- Fixed border round the deck of a pool cleaner. With the hinged translucent lid behind it, it must look like one piece.
- Datum: x across, y forward, z up. It sits on a roof at z = 213 + 0.135y.
- Lid: ends at y 24. Its outer face stands 6 + 17.5(1 - (x/140)²)(1 - ((y - 5)/182)²) above the roof. Its outline, to be continued, is about 129 mm either side of the middle, with a front bow to y 170. Small triangular dimples line its sides.
- Deck inside it: sides at x ±122 narrowing to ±120, front bow to y 162.
- Roof slots, 3.3 mm wide and 4.9 mm long, point to (0, 100): at (±126, 50), (±125, 115), (±60, 165).
- Sun, chlorine and knocks; no screws in view.
- 20,000 a year.

The rim has to match the lid's look, so it takes the lid's outer surface and outline, in translucent polycarbonate that stands knocks. It starts at y 24.5, which leaves the moving lid a 0.5 mm gap.

What remains between outline and deck is a strip about 8 mm wide at the sides. I hollow it from below to a 2.4 mm wall, since a solid strip would sink and show it. A row of small triangular dimples breaks up the clear surface.

Six pegs reach 4 mm down through the roof's slots and are glued there, which keeps the fixing out of sight. At full width the tops of four pegs would break through the rim's sloping outer side, by 0.6 mm at (±126, 50) and 0.4 mm at (±60, 165). So all six are cut off at the middle of that side's wall, which still holds them. They are 2.9 to 3.0 mm thick, so glue fits round them. A U-shaped moulding this wide won't shrink exactly like the roof; the slots let each peg lie nearer or farther from the middle, while together they keep the rim centred.

The part in build123d (millimetres):

```python
"""Deck rim. The fixed part of the clear border, round the deck."""

import functools
import math
from build123d import *

SIDES = (1, -1)  # right, left
DRAFT = 0.6
TOP_Z, TOP_SLOPE = 213, 0.135
LID = (-161, (131, -154, 45), (129, 166, 32), 172)
DECK = (2, (123, 6, 30), (120, 157, 28), 165)
DIMPLE_PITCH = 4.2
RIM_PEGS = [(126, 50), (125, 115), (60, 165)]
LID_SPLIT, LID_WALL, LID_GAP = 24, 2.4, 0.3


def lean(height, degrees=DRAFT):
    return abs(height) * math.tan(math.radians(degrees))


def both(points):
    """Each point on the right and its twin on the left."""
    return [(side * x, *rest) for side in SIDES for x, *rest in points]


def outline(points, z=0.0, inset=0.0):
    """A closed wire through corners (x, y) or (x, y, radius), drawn in by inset."""
    spots = [Vector(p[0], p[1], z) for p in points]
    hand = math.copysign(1, sum(a.X * b.Y - a.Y * b.X for a, b in zip(spots, spots[1:] + spots[:1])))
    ends, edges = [], []
    for k, p in enumerate(points):
        into, out = (spots[k] - spots[k - 1]).normalized(), (spots[(k + 1) % len(spots)] - spots[k]).normalized()
        turn = hand * into.cross(out).Z / (1 + into.dot(out))
        corner = spots[k] + Vector(-into.Y - out.Y, into.X + out.X) * (hand * inset / (1 + into.dot(out)))
        radius = max(p[2] - inset * math.copysign(1, turn), 0.2) if p[2:] and p[2] else 0
        crest = corner + (out - into).normalized() * (radius * (math.hypot(1, turn) - 1))
        ends.append((corner - into * (radius * abs(turn)), crest, corner + out * (radius * abs(turn))))
    for a, b in zip(ends, ends[1:] + ends[:1]):
        if a[0] != a[2]:
            edges.append(Edge.make_three_point_arc(*a))
        edges.append(Edge.make_line(a[2], b[0]))
    return Wire(edges)


def turned(*profile):
    """A profile of (radius, z) or (radius, z, rounding), revolved about Z."""
    return Solid.revolve(Plane.XZ * Face(outline(profile)), 360, Axis.Z)


def post(d, z0, z1, draft=DRAFT):
    """A round post or core pin, d across at z0, that narrows toward z1."""
    return turned((0, z0), (d / 2, z0), (d / 2 - lean(z1 - z0, draft), z1), (0, z1))


def block(x0, x1, y0, y1, z0, z1):
    return Solid.make_box(abs(x1 - x0), abs(y1 - y0), abs(z1 - z0), Plane((min(x0, x1), min(y0, y1), min(z0, z1))))


def ring(plan, height, inset=0.0, lift=0.0):
    """A plan as a loop of parabolic curves, three poles each, laid on a height."""
    rear, *corners, front = plan
    half = [(0, rear, 0), *corners, (0, front, 0)]
    loop = half + [(-x, y, blend) for x, y, blend in corners[::-1]]
    spots, spans, curves = [Vector(x, y) for x, y, blend in loop], [], []
    for k, (x, y, blend) in enumerate(loop):
        into, out = (spots[k] - spots[k - 1]).normalized(), (spots[(k + 1) % len(loop)] - spots[k]).normalized()
        corner = spots[k] + Vector(-into.Y - out.Y, into.X + out.X) * (inset / (1 + into.dot(out)))
        blend = max(blend - inset * into.cross(out).Z / (1 + into.dot(out)), 0.8)
        spans.append([corner - into * blend, corner, corner + out * blend])
    for k in (0, len(half) - 1):
        spans[k][0], spans[k][2] = spans[k - 1][2], spans[k + 1][0]
    for a, b in zip(spans, spans[1:] + spans[:1]):
        curves += [a] if a[2] == b[0] else [a, [a[2], (a[2] + b[0]) / 2, b[0]]]
    z = lambda p: (height(p.X, p.Y) if callable(height) else height) + lift
    return [[a + (0, 0, z(a)), b + (0, 0, 2 * z((a + b * 2 + c) / 4) - (z(a) + z(c)) / 2), c + (0, 0, z(c))] for a, b, c in curves]


def lofted(first, *bands):
    """A solid through rings: straight to a ring, or curved to the second ring of a pair, drawn toward the first."""
    faces, last = [], first
    for band in bands:
        rows = [last, *(band if isinstance(band, tuple) else [band])]
        faces += [Face.make_bezier_surface([list(curve) for curve in curves]) for curves in zip(*rows)]
        last = rows[-1]
    caps = [Face(Wire([Edge.make_bezier(*curve) for curve in end])) for end in (first, last)]
    return Solid(Shell(faces + caps)).fix()


def under(height, lift=0.0, x=140, ys=(-170, 180)):
    """All that lies under a crowned surface."""
    poles = lambda a, b, c: [a, b * 2 - (a + c) / 2, c]
    rows = [poles(*(Vector(u, v, height(u, v) + lift) for u in (-x, 0, x))) for v in (ys[0], sum(ys) / 2, ys[1])]
    return Solid.extrude(Face.make_bezier_surface([poles(*column) for column in zip(*rows)]), (0, 0, -110))


def one(part):
    """The single solid of a finished piece."""
    (solid,) = part.solids()
    return solid


def top(x, y):
    """The sloping top of the upper shell."""
    return TOP_Z + TOP_SLOPE * y


def dome(x, y):
    """The lid's outer face."""
    return top(x, y) + 6 + 17.5 * (1 - (x / 140) ** 2) * (1 - ((y - 5) / 182) ** 2)


def dimple(corners, depth):
    apex = sum(corners, Vector()) / 3 - (0, 0, depth)
    return Solid.make_loft([Vertex(apex), Wire.make_polygon([apex + (p - apex) * 1.1 for p in corners])], ruled=True)


@functools.cache
def lid_body(wall=0.0):
    return lofted(ring(LID, top, wall, -bool(wall)), ring(LID, top, wall + 0.08, 1.9), ring(LID, top, wall + 12, 30)) & under(dome, -wall)


def deck_gap():
    return lofted(ring(DECK, 205, -LID_GAP - 0.1), ring(DECK, 260, -LID_GAP))


@functools.cache
def peg_room():
    """All that lies inside the middle of the rim's outer wall, from below the pegs' tips upward."""
    middle = LID_WALL / 2
    return lofted(ring(LID, top, middle, -5), ring(LID, top, middle + 0.08, 1.9), ring(LID, top, middle + 12, 30))


def rim_dimples():
    """One row of the lid's triangles runs on round the deck."""
    line, dimples = Wire([Edge.make_bezier(*curve) for curve in ring(DECK, 0, -2.7)]), []
    count = 2 * round(line.length / DIMPLE_PITCH / 2)
    for k in range(count):
        spot, run = line @ (k / count), line % (k / count)
        out = Vector(run.Y, -run.X) * (-1) ** k
        if spot.Y > LID_SPLIT + 5:
            dimples.append(dimple([Vector(p.X, p.Y, dome(p.X, p.Y)) for p in (spot - run * 1.5 - out, spot + run * 1.5 - out, spot + out * 1.2)], 0.5))
    return dimples


with BuildPart() as rim:
    add(lid_body())
    add([lid_body(LID_WALL), deck_gap(), block(-140, 140, -170, LID_SPLIT + 0.5, 180, 260)], mode=Mode.SUBTRACT)
    add(rim_dimples(), mode=Mode.SUBTRACT)
    add([Pos(x, y) * post(2.88, top(x, y) - 4, dome(x, y) - 1, -0.9) & peg_room() for x, y in both(RIM_PEGS)])  # no peg breaks through the sloping side

result = one(rim.part)
```
